- Four a year are needed, two for each crawling robot.
- Lies between a flipper's wooden blade and the flattened end of its wrist shaft, and spreads the shaft's hold over the wood.
- Datum: the shaft's lower screw, with x outboard and y up.
- Blade: 3 mm thick, from x = -25 to 45 and y = -20 to 20, grain along x and weak across it.
- Shaft end: 5.7 mm wide, from y = -13 to 13, with M2 screws at (0, 0) and (0, 9).
- Further M2 screws pass through the blade at (±12.5, 0) and (0, -16).
- Dry seeds push the blade with 4 N. At worst the whole push comes on its lower edge.
- The strip must not stand out past the blade's lower or upper edge.

The wood needs backing in two directions, so the strip is a cross. A 53 x 6 mm bar spreads the hold along the blade. A 6 mm upright crosses the grain, from the blade's lower edge to 12 mm above the datum, and is a little wider than the shaft's flat end.

If all 4 N comes on the lower edge, the upright bends most just below the bar, with 4 N × 17 mm = 68 N mm. Its section there, 6 mm wide and 2 mm thick, sees 17 MPa against a yield of 193 MPa for 5052-H32, even without help from the shaft.

The strip is flat, so it is only laser-cut and tumbled. Its corners are rounded to 0.5 mm. Five 2.2 mm holes take the M2 screws, and the one at y = -16 ties down the edge that would otherwise split away.

The model, in build123d:

```python
"""Cross strip. Its upright lies under the shaft's flat end, and backs the wood across its grain down to the blade's lower edge."""

from build123d import *

M2_CLEAR = 2.2
BLADE_H = 40
STRIP_L, STRIP_W, STRIP_T, STRIP_PITCH, STRIP_RISE = 53, 6, 2, 25, 9
WING_HOLES, SHAFT_HOLES = [(-STRIP_PITCH / 2, 0), (STRIP_PITCH / 2, 0)], [(0, 0), (0, STRIP_RISE)]
STRIP_HOLES = WING_HOLES + SHAFT_HOLES
TOE_HOLE = (0, -16)

with BuildPart() as strip:
    with BuildSketch() as shape:
        Rectangle(STRIP_L, STRIP_W)
        with Locations((0, -BLADE_H / 2)):
            Rectangle(STRIP_W, BLADE_H / 2 + STRIP_RISE + STRIP_W / 2, align=(Align.CENTER, Align.MIN))
        fillet(shape.vertices(), 0.5)
    extrude(amount=STRIP_T)
    with Locations(*STRIP_HOLES, TOE_HOLE):
        Hole(M2_CLEAR / 2)

result = strip.part
```
